Once a turn, a pawl on the charging wheel must pick up the cam shaft, push it round against the closing spring, and let go.

It pivots on a Ø8 pin, 28 mm from the shaft's axis, in a gap of 6.7 mm between wheel and pin head. The shaft's ratchet is Ø38 and 6 mm wide. Its one notch has a face 4 mm deep, which overhangs by 3° and takes the push 17 mm from the axis. Torque is 31 N m, which makes 1.8 kN.

A fixed Ø6 pin, 44 mm from the axis, must lift the pawl out when the pawl's pivot has gone 26° past it. The closing spring is then 10° past its dead centre and carries the shaft on, so that no load holds the pawl. After that the wheel runs on freely. A light spring pulls the pawl in by a Ø4 post, 12 mm from the pivot, through an opening in the wheel. The opening's middle is 145° round the pivot from the line of push.

Life: 10,000 turns. Quantity: 1,500 a year.

The push should run straight through the pivot, so the nose lies 22.1 mm from the eye, on the line that passes the shaft's axis at 17 mm. Its face leans by 3° like the tooth's, and the load draws it deeper instead of throwing it out.

At 6 mm thick the pawl matches the ratchet. The face, less its rounded tip, then bears 1,800 / (3.5 × 6) = 86 MPa, on an edge that engages at every charge. I cut the pawl from tempered 42CrMo4 plate, mill the nose and nitride it. The eye is ground to 8.1 mm so that it swings freely.

A tail on the other side of the eye does the lifting. It reaches 44 mm from the shaft's axis, while the fixed pin leaves only 41. That turns the pawl by about 13° and brings its tip out to a radius of 20 mm, clear of the ratchet's 19. The spring's post sits in the same tail.

The model, in CadQuery:

```python
"""Drive pawl. The eye's axis is the origin, the push runs along +X, the shaft's axis is at (22.2, 17), and the wheel is on the +Z side. Its nose is hooked, so that the load draws it in. A fixed pin lifts it out 10 degrees past dead centre, so that the wheel runs on freely."""

import math
import cadquery as cq


def polar(radius, degrees):
    return cq.Vector(radius * math.cos(math.radians(degrees)), radius * math.sin(math.radians(degrees)))


PAWL_EYE_D = 8.1
POST_D = 4
PAWL_T = 6
RATCHET_R = 19
NOTCH_R = 17
NOTCH_HOOK = 3
PAWL_R = 28
PAWL_L = math.sqrt(PAWL_R**2 - NOTCH_R**2)
PAWL_TAIL = polar(20, 152)
PAWL_POST = polar(12, 152)


def belted(r1, r2, length, degrees):
    """The outline of a belt round a circle at the origin and one at (length, degrees)."""
    centre = polar(length, degrees)
    swing = math.degrees(math.acos((r1 - r2) / length))
    start = polar(r1, degrees + swing)
    after = centre + polar(r2, degrees - swing)
    end = centre + polar(r2, degrees + swing)
    return (
        cq.Workplane("XY")
        .moveTo(start.x, start.y)
        .threePointArc(polar(r1, degrees + 180), polar(r1, degrees - swing))
        .lineTo(after.x, after.y)
        .threePointArc(centre + polar(r2, degrees), end)
        .close()
    )


tip = cq.Vector(PAWL_L, RATCHET_R - NOTCH_R)
heel = tip + polar(5, 270 - NOTCH_HOOK)

nose = (
    cq.Workplane("XY")
    .polyline([(0, -7), (heel.x, heel.y), (tip.x, tip.y), (0, tip.y)])
    .close()
    .extrude(PAWL_T)
    .edges("|Z and (not <X)")
    .edges(cq.selectors.BoxSelector((20, -10, -1), (25, 10, PAWL_T + 1)))
    .fillet(0.5)
)

# Rounds the inside corners of the outline, where the nose meets the eye
body = (
    belted(7.5, 3.5, 20, 152)
    .extrude(PAWL_T)
    .union(nose)
    .edges("|Z")
    .edges(cq.selectors.BoxSelector((3, -7, -1), (10, 3, PAWL_T + 1)))
    .fillet(2)
)

result = (
    body.faces(">Z")
    .workplane(origin=(0, 0, 0))
    .hole(PAWL_EYE_D)
    .pushPoints([(PAWL_POST.x, PAWL_POST.y)])
    .hole(POST_D)
)
```
